Three motor tubes on a submarine's arm are each held down on a flat saddle by two of these, 40 mm apart. The tube is 23 mm across. The saddle is 23 mm wide and 8 mm thick, and the tube lies along its top. From the tube's axis, the saddle's flanks have M3 threads 15.5 mm down, and its mounting face is 19.5 mm down. Nothing may stand below that face.

The worst case is the tube of the shoulder's motor. When the arm strikes something this drive slips at 0.3 N m, and its pinion, of 7.2 mm pitch radius, is pushed sideways with 0.3 / 0.0072 = 42 N, 17 mm beyond the nearer holder. That loads this holder with 42 x 57 / 40 = 60 N, sideways at the tube's axis. The motors also twist their tubes with up to 0.3 N m. Everything is under fresh water and in plain view. Six a year.

Tube and saddle are equally wide, so a simple U fits both: a half circle over the tube and two straight legs down the saddle's flanks. It is cut by laser from 1.2 mm stainless steel and rolled, which gives a bright band that lasts in water.

The inside radius is 11.52 mm, a close fit. The band is 7 mm wide, and a 3.4 mm hole in each leg takes the M3 screw. The legs end 0.4 mm above the mounting face.

A push of 60 N, 15.5 mm above the screws, asks about 60 x 15.5 / 23 = 40 N of a leg. Beside the hole 3.6 x 1.2 = 4.3 mm² remains, so the pull there is 9 MPa.

Bending is worse, and sets the thickness. The tube only lies on the flat saddle, and each leg stands free for 11.5 mm between the tube's axis and the saddle's top. Half the push bends it with 30 x 11.5 / 2 = 173 N mm, on a section modulus of 7 x 1.2² / 6 = 1.68 mm³. That is 103 MPa, and annealed 316 steel yields at about 205 MPa. In 0.8 mm sheet it would be about 230 MPa, and the legs would stay bent.

Bonded to the tube, the bands also stop it from twisting: half of 0.3 N m is 13 N at the tube's skin, on about 250 mm² of adhesive.

The model, in OpenSCAD:

```openscad
// Tube band. Bonded to a drive tube and screwed to its saddle; its origin is on the tube's axis.

$fn = 96;

eps = 0.01;
CLEAR_3 = 3.4;
RUN = 0.04;
DRIVE_D = 23;
SADDLE_T = 8;
TUBE_BAND_W = 7;
TUBE_BAND_T = 1.2;
DRIVE_LIFT = SADDLE_T + DRIVE_D / 2;

BAND_INSIDE = (DRIVE_D + RUN) / 2;
BAND_SCREW_Z = SADDLE_T / 2 - DRIVE_LIFT;

leg = DRIVE_LIFT - 0.4;

module arch(r, leg) {
    circle(r);
    translate([-r, -leg]) square([2 * r, leg]);
}

difference() {
    rotate([90, 0, 90])
        linear_extrude(TUBE_BAND_W, center = true)
            difference() {
                arch(BAND_INSIDE + TUBE_BAND_T, leg);
                arch(BAND_INSIDE, leg + eps);
            }
    translate([0, 0, BAND_SCREW_Z])
        rotate([90, 0, 0])
            cylinder(d = CLEAR_3, h = 2 * DRIVE_D, center = true);
}
```
